We need a roof for the rescue drone's hull that also carries its camera gimbal and flight boards. It must lift off with both in place.

Measure x from the centre plane, y aft from mid-hull, and z up from the side plates' top edges, on which it rests. The plates' outer faces are at x ±45.5.
- Front: it meets the rear face of a nose panel at y -67; the panel is 91 mm wide and 36.6 mm high, with upper corners of radius 2.5 mm.
- Middle: a bulkhead at y 0 reaches x ±43.4 and z 34.1, with threaded points in its sides at y ±8, z 29.6.
- Rear: threaded points at x ±25, y 141.5, z 0. The hull ends at y 147.
- Gimbal: about 70 g, four M3 screws on a 35 mm square at y -40.
- Boards: about 30 g, on M3 studs 4.5 mm long, 30.5 mm square at y 35. Their cables go down into the hull on both sides.

Twenty a year.

With only 100 g to carry, the roof can be a thin shell: 2 mm side walls and a 1.6 mm top, in sintered PA12. It is built standing on end, so the long roof doesn't curl.

The front is open, because the nose panel closes it. The side walls slip over the bulkhead with 0.1 mm of play each side, and four side screws hold them there.

Behind the boards the roof slopes down to 4.6 mm above the plates. The two rear screws can then be 10 mm long; at full height they would need over 40 mm.

A 1.6 mm roof can't hold a thread, so eight bosses hang under it, 8 mm across and 7.5 mm deep from the roof's top, with inserts for gimbal and boards. Two slots of 34 x 10 mm beside the boards let their cables down.

The part in OpenSCAD (millimetres):

```openscad
// Top cover. Here z = 0 is the hull's underside, so the side plates' top edges are at z = DECK, 163.4.

$fn = 96;
eps = 0.01;

HULL_W = 91;
HULL_L = 294;
HULL_H = 165;
COVER = 1.6;
OUTER = HULL_W / 2;
END = HULL_L / 2;
DECK = HULL_H - COVER;
STEP_Y = 69;
ROOF_Z = 200;
ROOF_WALL = 2;
ROOF_SLOPE = [70, 105];
AFT_DECK_Z = 168;
ROOF_IN = OUTER - ROOF_WALL;
EDGE_R = 2.5;
M3_CLEAR = 3.4;
INSERT_D = 4;
INSERT_HOLE = 6.5;
BOSS_D = 8;
BOSS_L = 7.5;
ROOF_SCREW_Y = 8;
ROOF_SCREW_Z = 193;
DECK_SCREW = [25, 141.5];
STACK = 30.5;  // standard hole square of flight boards
STACK_Y = 35;
GIMBAL_Y = -40;
GIMBAL_HOLES = 35;
SIDES = [1, -1];

front = -STEP_Y + ROOF_WALL;
wall = ROOF_WALL;
slope_angle = atan2(ROOF_Z - AFT_DECK_Z, ROOF_SLOPE[1] - ROOF_SLOPE[0]);

function corners(width, length, y) =
    [for (i = SIDES, j = SIDES) [i * width / 2, y + j * length / 2]];

bosses = concat(corners(GIMBAL_HOLES, GIMBAL_HOLES, GIMBAL_Y),
                corners(STACK, STACK, STACK_Y));

// A full-width bar along y, with its two long top edges rounded.
module bar(y0, y1, bottom, top) {
    translate([0, y1, 0])
        rotate([90, 0, 0])
            linear_extrude(y1 - y0)
                intersection() {
                    translate([-OUTER, bottom])
                        square([HULL_W, top - bottom]);
                    offset(r = EDGE_R)
                        offset(delta = -EDGE_R)
                            translate([-OUTER, bottom - 2 * EDGE_R])
                                square([HULL_W, top - bottom + 2 * EDGE_R]);
                }
}

module body() {
    // roof, cut off by the slope
    intersection() {
        bar(front, END, DECK, ROOF_Z);
        translate([0, ROOF_SLOPE[0], ROOF_Z])
            rotate([-slope_angle, 0, 0])
                bar(-END, END, -END, 0);
    }
    // aft deck
    bar(ROOF_SLOPE[0], END, DECK, AFT_DECK_Z);
}

module cavity() {
    translate([-ROOF_IN, 0, 0])
        rotate([90, 0, 90])
            linear_extrude(2 * ROOF_IN)
                polygon([
                    [front - eps, DECK - eps],
                    [END - wall, DECK - eps],
                    [END - wall, AFT_DECK_Z - COVER],
                    [ROOF_SLOPE[1] - 0.7, AFT_DECK_Z - COVER],
                    [ROOF_SLOPE[0] - 0.6, ROOF_Z - COVER],
                    [front - eps, ROOF_Z - COVER]
                ]);
}

difference() {
    union() {
        difference() {
            body();
            cavity();
        }
        for (p = bosses)
            translate([p[0], p[1], ROOF_Z - BOSS_L])
                cylinder(d = BOSS_D, h = BOSS_L - COVER / 2);
        for (s = SIDES)
            translate([s * DECK_SCREW[0], DECK_SCREW[1], DECK])
                cylinder(d = BOSS_D, h = AFT_DECK_Z - DECK - 1);
    }

    for (p = bosses)
        translate([p[0], p[1], ROOF_Z - INSERT_HOLE])
            cylinder(d = INSERT_D, h = INSERT_HOLE + eps);

    for (s = SIDES) {
        translate([s * DECK_SCREW[0], DECK_SCREW[1], DECK - eps])
            cylinder(d = M3_CLEAR, h = 10);
        translate([-OUTER - eps, s * ROOF_SCREW_Y, ROOF_SCREW_Z])
            rotate([0, 90, 0])
                cylinder(d = M3_CLEAR, h = HULL_W + 2 * eps);
    }

    // leads to the boards on the roof
    for (x = [-31, 31])
        translate([x, STACK_Y, ROOF_Z - wall])
            linear_extrude(wall + eps)
                hull()
                    for (s = SIDES)
                        translate([0, s * (34 - 10) / 2])
                            circle(d = 10);
}
```
